The float of an underwater vehicle is a formed ASA skin over a foam core, and it needs a bottom that ties both to the posts below. From the float's centre, with y rearwards, the skin's flat lip measures 800 × 1,050 mm. M10 studs from the posts pass at x = ±372, y = -495, 0 and 495. Two thruster brackets bolt down with M6 at x = 48 and 84, y = -495, and at x = -48 and -84, y = 495. A buoy's 12 mm rod passes at x = -100, y = 320. The core ends at y = 260 but for a tongue 160 mm wide under the buoy, and the space behind it must flood and drain. The float pulls up with about 495 N. Every kilogram here costs buoyancy. Twelve a year.

The base has to be glued to the skin's lip so that the two and the core act as one box, because the thin lip alone would not carry 495 N to six studs. Hence ASA, the skin's own plastic, milled from 15 mm sheet.

Solid sheet would be heavy. Six windows of 300 × 220 mm are cut out, to be filled with foam. They remove 5.8 L of ASA, and with foam of 100 kg/m³ in its place that saves about 5.6 kg. Ribs 20 mm wide stay between them.

The outline is 40 mm inside the lip at the ends and 20 mm along the long sides, with ears that reach the lip's edge under the studs and brackets. The glue sets the width: along the middle of the long sides the lip's underside is flat only from x = ±364 outwards, where the root of the skin's hump ends, and a base 40 mm inside the lip there too would stop at x = ±360, 4 mm short. At 760 mm wide, the base has 16 mm under the flat on each side, for about 0.5 kg more ASA than at 720. The ears stand only 20 mm out of the long sides, so the fillets on those steps are 9 mm; the others are 19 mm. The lower edge has a 6 mm chamfer.

Two 35 mm holes behind the core, one each side of the tongue, let the water in and out. The brackets' bolts get 8 mm holes for tee nuts.

The part in CadQuery (millimetres):

```python
"""Float base. Of the skin's plastic, so that the two can be bonded and carry the lift to the studs as one box."""

import math
import cadquery as cq

SIDES = (-1, 1)
CLEAR = {3: 3.4, 4: 4.5, 6: 6.6, 8: 9, 10: 11, 12: 13.5, 16: 17.5}
TEE_NUT = {6: (8, 11, 18, 1.5), 8: (10, 12, 22, 1.5), 10: (12, 13, 25, 2)}  # its hole, the barrel's length, the flange and its thickness
RING_BOSS = 39
UPRIGHT_AT = (66, -4, 832)
UPRIGHT_SCREWS = (18, 40)
FLOAT_Y = 570
BASE_T = 15
LIP_W, LIP_L, LIP_R = 800, 1050, 20
STUD_X, STUD_Y = 372, 495
FLOAT_STUDS = [(s * STUD_X, y) for y in (-STUD_Y, 0, STUD_Y) for s in SIDES]
BUOY_AT = (-100, 890)


def nut_holes(nuts):
    """The holes, by diameter, for tee nuts that are listed by thread."""
    return {TEE_NUT[m][0]: points for m, points in nuts.items()}


UPRIGHT_Y = FLOAT_Y - UPRIGHT_AT[1] - RING_BOSS - UPRIGHT_SCREWS[1]
UPRIGHT_HOLES = [(-end * UPRIGHT_AT[0] + s * UPRIGHT_SCREWS[0], end * UPRIGHT_Y) for end in SIDES for s in SIDES]
BUOY_HOLE = (BUOY_AT[0], BUOY_AT[1] - FLOAT_Y)
BASE_WINDOWS = [(x, y) for x in (-160, 160) for y in (-335, -95, 145)]
BASE_WINDOW = (300, 220, 40)
BASE_CHAMFER, BASE_NUTS = 6, {6: UPRIGHT_HOLES}
FLOOD_D, FLOOD_HOLES = 35, [(s * 230, 350) for s in SIDES]  # the room behind the core floods and drains through them
BASE_DRILLED = {CLEAR[10]: FLOAT_STUDS, CLEAR[12]: [BUOY_HOLE], FLOOD_D: FLOOD_HOLES, **nut_holes(BASE_NUTS)}


def base_plate():
    """Narrower than the lip, with an ear under each stud and bracket."""
    stud_ears = [(x - math.copysign(22, x), y - math.copysign(20, y) * bool(y)) for x, y in FLOAT_STUDS]
    bracket_ears = [(-end * (UPRIGHT_AT[0] - 30), end * (LIP_L / 2 - 40)) for end in SIDES]
    return (
        cq.Workplane("XY")
        .rect(LIP_W - 40, LIP_L - 80)  # the lip is flat for the glue only from x = 364 outwards
        .extrude(BASE_T)
        .union(cq.Workplane("XY").pushPoints(stud_ears).rect(100, 100).extrude(BASE_T))
        .union(cq.Workplane("XY").pushPoints(bracket_ears).rect(170, 80).extrude(BASE_T))
        .edges("|Z")
        .filter(lambda e: abs(e.Center().y) < LIP_L / 2 - 50)
        .fillet(9)  # the ears stand 20 out of the long sides
        .edges("|Z")
        .filter(lambda e: abs(e.Center().y) > LIP_L / 2 - 50)
        .fillet(LIP_R - 1)
    )


base = base_plate().faces("<Z").edges().chamfer(BASE_CHAMFER)

window_w, window_l, window_r = BASE_WINDOW
base = base.cut(
    cq.Workplane("XY")
    .pushPoints(BASE_WINDOWS)
    .rect(window_w, window_l)
    .extrude(BASE_T)
    .edges("|Z")
    .fillet(window_r)
)
for d, holes in BASE_DRILLED.items():
    base = base.cut(cq.Workplane("XY").pushPoints(holes).circle(d / 2).extrude(BASE_T))

result = base
```
